- Hand lever on the front of a drive tray: it plugs the drive in, and pries it out again.
- Datum: the pivot pin, 2.0 thick; x to the right, y forward.
- Bay wall: from x −6.5 to −7.5, front edge at y 4. In it a slot 11 high from y −7.65 to 0.35, and a notch with its floor at y 3.
- Shutting must pull the tray in against that slot. From 45° open to 67° it must push on the notch.
- Next tray's face: left of x −8.5.
- Catch: a nose from x 70.8, rear face at y 3.45, which moves 2.5 to the right. The lever must push it aside on closing.
- Channel in the tray: 10.4 high. Air enters through it.
- Opening spring: coil 3.6 across and 3.1 high round the pin, one leg 10 long on the lever.
- Plug force 25 N; the finger should feel under 5 N.
- Yearly need: 36,000.

Finger force sets the length. The wall is 7 mm from the pivot and the lever's end 70.5, a ratio of 10, so 25 N at the plug is 2.5 N at the finger.

Tooth, heel, hook and grip in one piece, 36,000 times a year, means injection moulding. I use PC-ABS V0 with 0.5° draft.

The tooth reaches 7.5 from the pivot, right through the wall. At the hub it is 2.9 deep and 6.4 high: 25 × 2.2 / 8.7 = 6 MPa. The heel's tip is 7.9 from the pivot, so it finds the notch at 45° and still passes the next tray by 0.6.

The front is a shallow arc, 2.2 thick and 10 high. A waist narrows it to 5 for the air, and a 1.6 rib behind, about 10 deep near the hub, takes the bending. The hub stops 3.6 short of one edge of the lever, which leaves room for the spring's coil.

At the far end a hook with a 30° ramp pushes the catch aside. It then sits 1.7 behind the nose, less than the catch's 2.5 travel.

CAD program (FreeCAD, mm):

```python
"""Lever. Its tooth draws the tray home; its heel meets the notch in the bay's wall at OPEN degrees and pries from there on, clear of the next tray.

The origin is the middle of the bay's mouth, at half the lever's height; the pivot pin, the brief's datum, stands at PIVOT."""

import FreeCAD as App
import Part
from FreeCAD import Vector
from math import cos, radians, sin, sqrt, tan

COLUMN = 107
BULGE, ARC_R, LEVER_Z, LEVER_T, LEVER_END, WAIST = 6, 237, 5, 2.2, 24, (-35.6, 20, 2.5)  # waist: from, to, half its height
PIVOT = (-46.5, -7.5)
HUB = 9.6
HUB_TOP = 1.4
TOOTH = (7.5, 0.15, -1.15)
OPEN = 45
HEEL_Y = -4.5  # floor of the notch in the bay's wall, on which the lever pries
HOOK_Y = -6.1
LEAD_IN = 30
DRAFT = 0.5

px, py = PIVOT


def arc(x, back=0):
    return Vector(x, BULGE - back - ARC_R + sqrt(ARC_R ** 2 - x * x), HUB_TOP)


def heel(x):
    dx, dy, a = x - px, HEEL_Y - py, radians(OPEN)
    return Vector(px + dx * cos(a) + dy * sin(a), py - dx * sin(a) + dy * cos(a), HUB_TOP)


def drafted(wire, height):
    # the inner corners stay sharp along the draft
    inset = wire.makeOffset2D(-abs(height) * tan(radians(DRAFT)), 2).Wires[0]
    return Part.makeLoft([wire, inset.translated(Vector(0, 0, height))], True)


tip, root, bevel, end = heel(-0.3 - COLUMN / 2), heel(1.7 - COLUMN / 2), px + 2.5, LEVER_END
depth = LEVER_Z + HUB_TOP

hook = Part.makePolygon([
    arc(end - 2, LEVER_T),
    Vector(end - 2, HOOK_Y, HUB_TOP),
    Vector(end + 2 - 1.4 * tan(radians(LEAD_IN)), HOOK_Y, HUB_TOP),
    Vector(end + 2, HOOK_Y + 1.4, HUB_TOP),
    Vector(end + 2, -4.2, HUB_TOP),
    Vector(end, -4.2, HUB_TOP),
    arc(end),
])
outline = Part.Wire(
    Part.makePolygon([arc(bevel), tip, root]).Edges
    + [Part.Arc(root, arc(0, LEVER_T), arc(end - 2, LEVER_T)).toShape()]
    + hook.Edges
    + [Part.Arc(arc(end), arc(0), arc(bevel)).toShape()]
)
lever = drafted(outline, LEVER_Z - HUB_TOP).fuse(drafted(outline, -depth))

# hub, tooth and web
hub = Part.makeCone(
    HUB / 2, HUB / 2 - depth * tan(radians(DRAFT)), depth, Vector(px, py, HUB_TOP), Vector(0, 0, -1)
)
corners = [(0, TOOTH[1]), (-TOOTH[0], TOOTH[1]), (-TOOTH[0], TOOTH[2]), (-2.4, -4.1), (0, TOOTH[1])]
tooth = drafted(Part.makePolygon([Vector(px + x, py + y, HUB_TOP) for x, y in corners]), -depth)
web = drafted(Part.makePlane(3, 0.2 - py, Vector(px + 0.6 - 3 / 2, py, HUB_TOP)).OuterWire, -depth)
lever = lever.fuse(hub.fuse(tooth).fuse(web)).removeSplitter()

# a waist lets air into the bezel's channel
window = Part.makeBox(
    WAIST[1] - WAIST[0], 4 * BULGE, 2 * LEVER_Z - WAIST[2], Vector(WAIST[0], -2 * BULGE, WAIST[2])
)
window = window.makeFillet(1.5, [e for e in window.Edges if abs(e.tangentAt(e.FirstParameter).y) > 0.9])
lever = lever.cut(window).cut(window.mirror(Vector(0, 0, 0), Vector(0, 0, 1)))

# rib
rib = Part.Face(Part.makePolygon([
    Vector(px, py - 3.5, HUB_TOP),
    Vector(px + 14, py, HUB_TOP),
    Vector(end - 1, -1, HUB_TOP),
    Vector(end - 1, 3.5, HUB_TOP),
    arc(0, 1.5),
    arc(-25, 1.5),
    Vector(px, 0, HUB_TOP),
    Vector(px, py - 3.5, HUB_TOP),
])).extrude(Vector(0, 0, -1.6))
lever = lever.fuse(rib).removeSplitter()

pin = Part.makeCylinder(2.2 / 2, 2 * LEVER_Z, Vector(px, py, -LEVER_Z))

result = lever.cut(pin)
Part.show(result)
```
